Close the rear end of an inspection robot's welded hull, on the face that also carries the recovery rope, the battery isolator and the brake-release key switch. Measured from the middle of this piece's lower edge, it fits between side walls 504 mm apart, meets a 3 mm bottom frame 4 mm up and two inner walls 189 mm either side, and reaches the underside of a 4 mm deck at 178 mm, where 40.2 mm long slots wait 120 mm either side. Two M10 eye bolts with 20 mm washers sit 120 mm either side and 127 mm up; the isolator's 32 mm body is central, 117 mm up, with M4 screws 25 mm either side, and the 22 mm switch is 68 mm to the right seen from outside, at the same height. One eye may take the whole 600 N pull, in wet silt; five are needed a year.

The wall has to close the hull, locate itself for welding and spread a rope's pull into the deck. I laser-cut it from 3 mm 5052 sheet, which welds to the rest of the hull and is powder coated with it.

Two 40 mm tabs rise 4 mm through the deck's slots and end flush with its top, so the wall needs no jig to find its place. They stand directly above the eyes, so the pull enters the sheet only 51 mm below a welded edge. The pull acts square to the sheet, so bending matters most: the deck, the inner wall and the side wall hold it 51, 69 and 132 mm from each eye. A pull of 600 N is still to be tested.

The eye holes are 11 mm. The isolator's hole is 32.4 mm, which leaves 0.2 mm all round, and the switch's is 22.3 mm. The isolator's two screw holes are 5.4 mm, for M4 clinch nuts pressed in while the blank is flat, so nobody has to hold a nut behind these two screws.

CAD program (build123d, mm):

```python
"""Rear wall, seen from outside. y = 0 is the height of the axles, 42 above the middle of its lower edge; the constants in Z count from the ground."""

from build123d import *

TYRE_D = 360
AXLE_Z = TYRE_D / 2
WALL = 3
DECK_T = 4
CLEAR = {2: 2.2, 2.5: 2.9, 3: 3.4, 4: 4.5, 5: 5.5, 6: 6.6, 8: 9, 10: 11}
CLINCH = {4: (5.4, 7.9, 2), 5: (6.4, 8.7, 2), 6: (8.7, 11, 4)}  # hole, body, height
PLAY = 0.2
STOP_HOLE = 22.3
HULL_W = 510
HULL_Z = 138
DECK_Z = 320
UNDER_DECK = DECK_Z - DECK_T
SIDE_X = HULL_W / 2 - WALL
TAB = 40
END_TABS = (-120, 120)
EYE_X = 120
EYE_Z = 265
ISOLATOR_Z, ISOLATOR_D, ISOLATOR_SCREWS = 255, 32, (-25, 25)
RELEASE_X = -68


def moved(points, dx, dy):
    return [(x + dx, y + dy) for x, y in points]


ISOLATOR_HOLES = [(x, 0) for x in ISOLATOR_SCREWS]


def holes(points, d, plane=Plane.XY):
    """Circles of one size, to be cut through a piece."""
    with BuildSketch(plane) as circles:
        with Locations(*points):
            Circle(d / 2)
    return circles.sketch


def wall_outline(length, foot, tabs):
    """A chassis wall about the height of the axles, with the tabs that stand in the deck."""
    with BuildSketch() as outline:
        with Locations((0, (foot + UNDER_DECK) / 2 - AXLE_Z)):
            Rectangle(length, UNDER_DECK - foot)
        with Locations(*[(u, UNDER_DECK - AXLE_Z) for u in tabs]):
            Rectangle(TAB, 2 * DECK_T)
    return outline.sketch


with BuildPart() as wall:
    extrude(wall_outline(2 * SIDE_X, HULL_Z, END_TABS), amount=WALL)
    for points, d in (
        ([(x, EYE_Z) for x in (-EYE_X, EYE_X)], CLEAR[10]),
        ([(0, ISOLATOR_Z)], ISOLATOR_D + 2 * PLAY),
        ([(-RELEASE_X, ISOLATOR_Z)], STOP_HOLE),
        (moved(ISOLATOR_HOLES, 0, ISOLATOR_Z), CLINCH[4][0]),
    ):
        extrude(holes(moved(points, 0, -AXLE_Z), d), amount=WALL, mode=Mode.SUBTRACT)

result = wall.part
```
